We need 2,000 a year of the part through which a lever lifts the upper safety shutter of an indoor switchgear panel by 130 mm. All places count from the centre of the shutter's slider, on its upright guide rod: the slider's flank lies 20 mm to the side, with M6 threads 15 mm above and below centre, and the lever's inner face passes at 26.2 mm; the 20 mm roller on that face pushes up from 445 mm below, and its line of contact moves from 29 to 51 mm in front of the rod. The push is an estimated 60 N, and a padlock must be able to hold the shutter shut through an 8 mm hole in a fixed hasp, 31 mm in front and 36 mm above.

Slider and lever leave a gap of 6.2 mm, so the shoe is one flat piece of 6 mm plate. Laser cutting gives the whole outline, and zinc plating protects it.

A 28 mm wide upright reaches down to the roller. As a strut fixed at its lower screw it buckles at π² x 210,000 x 504 / (4 x 430²) = 1.4 kN, far above the 60 N. The roller pushes up to 51 mm in front of the rod, which bends the upright in its stiff direction: 60 x 51 / 784 = 4 MPa.

The sole is level and runs to 62 mm in front, 11 mm past the last line of contact, so the roller stays under it through the whole lift. The toe deepens towards the upright, where its bending moment is greatest.

At the top, an ear carries an 8 mm hole in line with the hasp's. The padlock therefore holds the shutter itself, not the lever. Two 6.6 mm holes take the slider's screws.

The part in FreeCAD (millimetres):

```python
"""Upper shoe. The origin is level with the slider's centre, but lies in the middle of the plate, 23 mm to the side of the guide rod's axis; -y is the front."""

import math
import FreeCAD as App
import Part
from FreeCAD import Vector

RAIL_Z = 930
LOWER_Z = RAIL_Z + 280
UPPER_Z = LOWER_Z + 275
TIP_ROLLER_D = 20
PADLOCK_D = 8
PADLOCK_AT = (-31, 36)
SHOE_HOLES = ((0, -15), (0, 15))
LEVER_Z = {-1: 1030, 1: 1090}  # the left lever lifts the upper shutter, the right one draws the lower down
SHUTTER_Z = {-1: UPPER_Z, 1: LOWER_Z}
X = Vector(1, 0, 0)
CLEARANCE = {3: 3.4, 4: 4.5, 5: 5.5, 6: 6.6, 8: 9, 10: 11, 12: 13.5, 16: 17.5}


def outline(corners, x):
    """A polygon; a third number rounds that corner."""
    points = [Vector(x, c[0], c[1]) for c in corners]
    bends = []
    for i, corner in enumerate(corners):
        p = points[i]
        if len(corner) < 3:
            bends.append([p])
            continue
        radius = corner[2]
        back = (points[i - 1] - p).normalize()
        ahead = (points[(i + 1) % len(points)] - p).normalize()
        half = back.getAngle(ahead) / 2
        reach = radius / math.tan(half)
        middle = p + (back + ahead).normalize() * (radius / math.sin(half) - radius)
        bends.append([p + back * reach, middle, p + ahead * reach])
    edges = []
    for i, bend in enumerate(bends):
        edges.append(Part.LineSegment(bends[i - 1][-1], bend[0]).toShape())
        if len(bend) == 3:
            edges.append(Part.Arc(*bend).toShape())
    return Part.Face(Part.Wire(edges))


def prism(corners, start, end):
    return outline(corners, start).extrude(X * (end - start))


def bore(shape, d, start, end, centres):
    return shape.cut([Part.makeCylinder(d / 2, end - start, Vector(start, y, z), X) for y, z in centres])


side = -1

tread, toe, (y, z) = LEVER_Z[side] - side * TIP_ROLLER_D / 2 - SHUTTER_Z[side], -62, PADLOCK_AT
foot = [(-14, tread, 3), (toe, tread), (toe, tread - 14, 4), (14, tread - 26, 6)] if side > 0 else [(-14, tread + 45, 20), (toe, tread + 14, 4), (toe, tread), (14, tread, 6)]
shoe = prism([(14, z + 12, 6), (y - 12, z + 12, 8), (y - 12, z - 12, 8), (-14, z - 12, 3), *foot], -3, 3)
shoe = bore(shoe, CLEARANCE[6], -3, 3, SHOE_HOLES)
shoe = bore(shoe, PADLOCK_D, -3, 3, [PADLOCK_AT])

result = shoe
Part.show(result)
```
